Please design the housing of the roll joint at the end of a robot's forearm. z = 0 is the joint's output face, z runs back toward the elbow.

A wrist fork turns in front of z = 0. The drive cartridge, Ø52, starts at z = 4, with six clearance holes in its front on Ø44, at 0°, 60° and so on, for M3 × 30 screws, whose threads begin at z = 23.5 inside it; in front of it goes a lip seal, Ø36 × 2.5. A 3 mm stop pin stands at radius 20.5, at 330°. At the rear the housing slides over the forearm's end plug, Ø59 from z = 52.5 to 61.5, which has four radial M2.5 threads at z = 56.5, at 45°, 135° and so on.

At 0° a tray for a cable socket, 21.9 mm wide and 35.9 mm long with 3.5 mm corners, must show through the side, centred on z = 30.

The joint peaks at 17 N m, and bending is about 6 N m. Damp, linty air. 300 a year.

Everything but the tray is round, so this is a lathe part in 6061-T6, anodised. It is Ø63 and runs from z = 0.5 to 61, which leaves a narrow gap at the turning fork.

The cartridge is centred on a short bore of 52.04 mm, from z = 4 to 10. Behind it the bore opens to 58.2 mm. The cartridge therefore slides in freely, and the wall is still 2.4 mm. The last 8.5 mm are bored to 59.04 mm for the plug.

In front, a 3.5 mm lip holds the seal, six countersunk M3 screws and the pressed-in pin. At the rear, four countersunk M2.5 screws go into the plug; at peak torque each sees 17,000 / (4 × 29.5) = 144 N in shear.

The window, 22 × 36 mm, is milled afterwards. It ends 4.5 mm short of the plug's seat.

The model, in CadQuery:

```python
"""Forearm barrel. The housing of a roll joint; the forearm's has a window for the lead tray."""

import math
import cadquery as cq

CLEARANCE = {2: 2.4, 2.5: 2.9, 3: 3.4, 4: 4.5, 5: 5.5}
SUNK_HEAD = 2.24  # ISO 10642, times the thread
SLIP = 0.04
LEAD_IN = 0.4


class Cartridge:
    def __init__(self, d, bolts, output_d, stop_r, stop_d):
        self.d = d  # of its circular spline
        self.bolts = bolts
        self.output_d = output_d
        self.stop_r = stop_r  # where the stop pin stands in the housing's lip
        self.stop_d = stop_d  # hardened, ISO 8734

    @property
    def housing_d(self):
        return self.d + 2 * SKIRT_WALL

    @property
    def seal_d(self):
        return self.output_d + 2 * SEAL[0]

    @property
    def stop_seat(self):
        return round(self.stop_d - STOP_PRESS, 2)


SMALL = Cartridge(d=50, bolts=44, output_d=30, stop_r=20.5, stop_d=3)
GAP, LIP_END = 0.5, 4  # between links that turn; inner face of the lip that a cartridge is screwed to
SEAL = (3, 2.5)
SKIRT_WALL = 1
STOP_PRESS = 0.02
MOUNT_AT = range(0, 360, 60)
BARREL_D = 63
BARREL_END = 61
PLUG_D = 59
PLUG_RIM = 8.5
RADIAL_Z, RADIAL_AT, RADIAL_SINK = 56.5, range(45, 360, 90), 0.15
TRAY_W = 22
TRAY_L = 38
TRAY_Z = 30
FORE_STOP_AT = 330  # the angle at which the forearm's stop pin stands


def polar(r, angle):
    return r * math.cos(math.radians(angle)), r * math.sin(math.radians(angle))


def bolt_circle(d, angles):
    return [polar(d / 2, angle) for angle in angles]


def under(z):
    """A face at that height, for holes that go up."""
    return cq.Plane((0, 0, z), (1, 0, 0), (0, 0, -1))


def countersunk(body, plane, points, d, depth, sink=0):
    return (
        body.copyWorkplane(cq.Workplane(plane))
        .pushPoints(points)
        .cskHole(CLEARANCE[d], SUNK_HEAD * d + 2 * sink, 90, depth)
    )


r, fit, seal, plug, step = BARREL_D / 2, (SMALL.housing_d + SLIP) / 2, SMALL.seal_d / 2, (PLUG_D + SLIP) / 2, BARREL_END - PLUG_RIM

barrel = (
    cq.Workplane("XZ")
    .polyline([
        (seal + LEAD_IN, GAP), (r - 0.8, GAP), (r, GAP + 0.8), (r, BARREL_END - 0.8), (r - 0.8, BARREL_END),
        (plug + LEAD_IN, BARREL_END), (plug, BARREL_END - LEAD_IN), (plug, step), (plug - 0.4, step),
        (plug - 0.4, 12), (fit, 10), (fit, LIP_END), (seal, LIP_END), (seal, GAP + LEAD_IN),
    ])
    .close()
    .revolve(360, (0, 0), (0, 1))
)

barrel = countersunk(barrel, under(GAP), bolt_circle(SMALL.bolts, MOUNT_AT), 3, LIP_END - GAP)

stop_hole = (
    cq.Workplane("XY", origin=(0, 0, GAP))
    .pushPoints([polar(SMALL.stop_r, FORE_STOP_AT)])
    .circle(SMALL.stop_seat / 2)
    .extrude(LIP_END - GAP)
)
barrel = barrel.cut(stop_hole)

for angle in RADIAL_AT:
    place = cq.Plane((*polar(r, angle), RADIAL_Z), (0, 0, 1), (*polar(1, angle), 0))
    barrel = countersunk(barrel, place, [(0, 0)], 2.5, 3.5, RADIAL_SINK)

window = (
    cq.Workplane("YZ", origin=(r, 0, TRAY_Z))
    .rect(TRAY_W, TRAY_L - 2)
    .extrude(-7)
    .edges("|X")
    .fillet(3.5)
)

result = barrel.cut(window)
```
